A small hand on a chronometer's dial shows the hours since winding, and this spindle joins it to its wheel, 250 a year; the load is slight, but the instrument is turned upside down every day. Heights count from the dial-side face of a 3 mm brass plate, which has a 2.03 mm hole for it: the wheel, 1 mm thick with a 3 mm bore, runs from 0.5 to 1.5 mm, the dial lies from 8 to 9 mm with a 2.8 mm hole, and the hand, 0.5 mm thick with a split 1.98 mm bore, sits at 9.3 mm. Wheel and hand must not slip on it, and it needs some end play.

Turned upside down, a spindle that runs in one plate would drop out, so I let the dial hold it in. Its middle is 4.5 mm thick, too large for the dial's 2.8 mm hole, and ends 0.1 mm below the dial. With 0.05 mm under the lower shoulder, the end play is 0.15 mm.

The 2 mm pivot is 2.75 mm long, nearly the plate's full thickness, which keeps the hand upright, and it does not come through the far side. Above it, a 3.02 mm seat takes the wheel as a press fit, pushed up against the 4.5 mm shoulder, which sets its height. The top is 2 mm again, so the hand's split boss springs on, and it ends 0.3 mm above the hand. I turn it from both ends in C45 steel, which runs well in the brass plate, with 0.3 mm chamfers to lead in plate and hand.

CAD program (FreeCAD, mm):

```python
"""Indicator arbor. Here z counts from the plate's far face, 3 mm below its dial-side face."""

import FreeCAD as App
import Part
from FreeCAD import Vector

PLATE = 3
DIAL_Z = 11
SHAKE = 0.05
DIAL_WHEEL_Z = (3.5, 4.5)
SMALL_ARBOR_TOP = 13.1

BOTTOM = 0.3


def step(diameter, z0, z1):
    return Part.makeCylinder(diameter / 2, z1 - z0, Vector(0, 0, z0))


# Stepped, with a lead-in on each end
arbor = step(2, BOTTOM, PLATE + SHAKE).multiFuse([
    step(3.02, PLATE + SHAKE, DIAL_WHEEL_Z[1]),
    step(4.5, DIAL_WHEEL_Z[1], DIAL_Z - 0.1),
    step(2, DIAL_Z - 0.1, SMALL_ARBOR_TOP),
]).removeSplitter()
ends = [
    e for e in arbor.Edges
    if min(abs(e.CenterOfMass.z - z) for z in (BOTTOM, SMALL_ARBOR_TOP)) < 1e-4
]
result = arbor.makeChamfer(0.3, ends)
Part.show(result)
```
